Two of these hold a battery strap to a drone's deck, one on each side, so we need 3,000 a year.

The strap is hook-and-loop webbing, 15 mm wide, 2.3 mm thick under tension and 3.1 mm slack, and it is threaded under the anchor by hand. Each anchor is held from below by two M2 countersunk screws 20.4 mm apart, which stand 3 mm out of the deck's flat top. The battery weighs 145 g. Allow 8 N for its pull in hard flight, shared by the two anchors, besides the hand's pull when the strap is tightened. The webbing must not be cut by edges. Keep it low and light.

This is a small bridge: two threaded feet with a bar between them. Milled 7075-T6 gives strong M2 threads in feet only 4.8 mm square.

The opening is 16.4 mm wide and 4.3 mm high, which leaves 0.7 mm beside the webbing and 1.2 mm above it for threading, when it is slack. The bar is 3 mm high and 2.6 mm thick. Its 4 N share, taken at mid span, gives 4 x 16.4 / 4 = 16.4 N mm over 3.62 mm³ with its edges rounded, or 4.5 MPa, so the hand's pull is the harder load. Coves of 2 mm radius in the feet's sides thin them to the bar's width without a sharp step, and leave 0.55 mm of metal beside the threads.

The ends slope to save weight. Each screw stands 2.8 mm from the end, under the higher part of the slope, so 0.47 mm of metal closes the blind hole. The thread is 3.7 mm deep for 3 mm of screw. The bar's long edges, lower and upper, and the feet's edges beside the webbing are rounded to a radius of 0.5 mm before anodising. Left sharp, they would wear the webbing, which bends round the bar and leans over its top toward the battery. The coves end 0.7 mm short of the opening, so that the rounding runs along a flat side.

CAD program (CadQuery, mm):

```python
"""Strap anchor."""

import cadquery as cq

M2 = 2
M2_CORE = 1.6
M2_PITCH = 0.4
ANCHOR_L = 26
ANCHOR_H = 7.3
ANCHOR_FOOT = 4.8
ANCHOR_FOOT_H = 3.3
ANCHOR_BAR_T = 2.6
ANCHOR_SLOT_H = 4.3
ANCHOR_SCREW_INSET = 2.8  # under the high side of each sloping foot, so that the blind hole keeps its roof
ANCHOR_SCREWS_Y = (ANCHOR_SCREW_INSET, ANCHOR_L - ANCHOR_SCREW_INSET)

ANCHOR_COVE, ANCHOR_THREAD_L, ANCHOR_BEVEL, ANCHOR_ROUND = 2, 3.7, 0.7, 0.5
ANCHOR_COVE_Y = ANCHOR_FOOT - ANCHOR_ROUND - 0.2  # the coves end here, so that the rounded edges run along flat sides
ANCHOR_OUTLINE = [(0, 0), (0, ANCHOR_FOOT_H), (5, ANCHOR_H), (ANCHOR_L - 5, ANCHOR_H), (ANCHOR_L, ANCHOR_FOOT_H), (ANCHOR_L, 0), (ANCHOR_L - ANCHOR_FOOT, 0),
                  (ANCHOR_L - ANCHOR_FOOT, ANCHOR_SLOT_H), (ANCHOR_FOOT, ANCHOR_SLOT_H), (ANCHOR_FOOT, 0)]

anchor = (
    cq.Workplane("YZ")
    .polyline(ANCHOR_OUTLINE)
    .close()
    .extrude(ANCHOR_FOOT / 2, both=True)
    .edges("|X")
    .edges(cq.selectors.BoxSelector((-1, ANCHOR_FOOT - 0.1, ANCHOR_SLOT_H - 0.1), (1, ANCHOR_L - ANCHOR_FOOT + 0.1, ANCHOR_SLOT_H + 0.1)))
    .fillet(1.6)
    .edges("|Z and (<Y or >Y)")
    .chamfer(ANCHOR_BEVEL)
)

coves = (
    cq.Workplane("XY")
    .pushPoints([(s * (ANCHOR_BAR_T / 2 + ANCHOR_COVE), ANCHOR_L / 2) for s in (1, -1)])
    .slot2D(ANCHOR_L - 2 * ANCHOR_COVE_Y + 2 * ANCHOR_COVE, 2 * ANCHOR_COVE, 90)
    .extrude(ANCHOR_H)
)
anchor = anchor.cut(coves)

# The edges that the webbing rubs on: the bar's long ones, and the feet's beside the opening
anchor = (
    anchor.edges()
    .filter(lambda edge: abs(abs(edge.Center().x) - ANCHOR_BAR_T / 2) < 0.01
            and abs(edge.Center().y - ANCHOR_L / 2) < ANCHOR_L / 2 - ANCHOR_FOOT + 0.01)
    .fillet(ANCHOR_ROUND)
)

screws = cq.Workplane("XY").pushPoints([(0, y) for y in ANCHOR_SCREWS_Y])
anchor = anchor.cut(screws.circle(M2 / 2).extrude(ANCHOR_THREAD_L))
screws = cq.Workplane("XY").pushPoints([(0, y) for y in ANCHOR_SCREWS_Y])
anchor = anchor.cut(screws.circle(M2_CORE / 2).extrude(ANCHOR_THREAD_L + 1.5 * M2_PITCH))

result = anchor
```
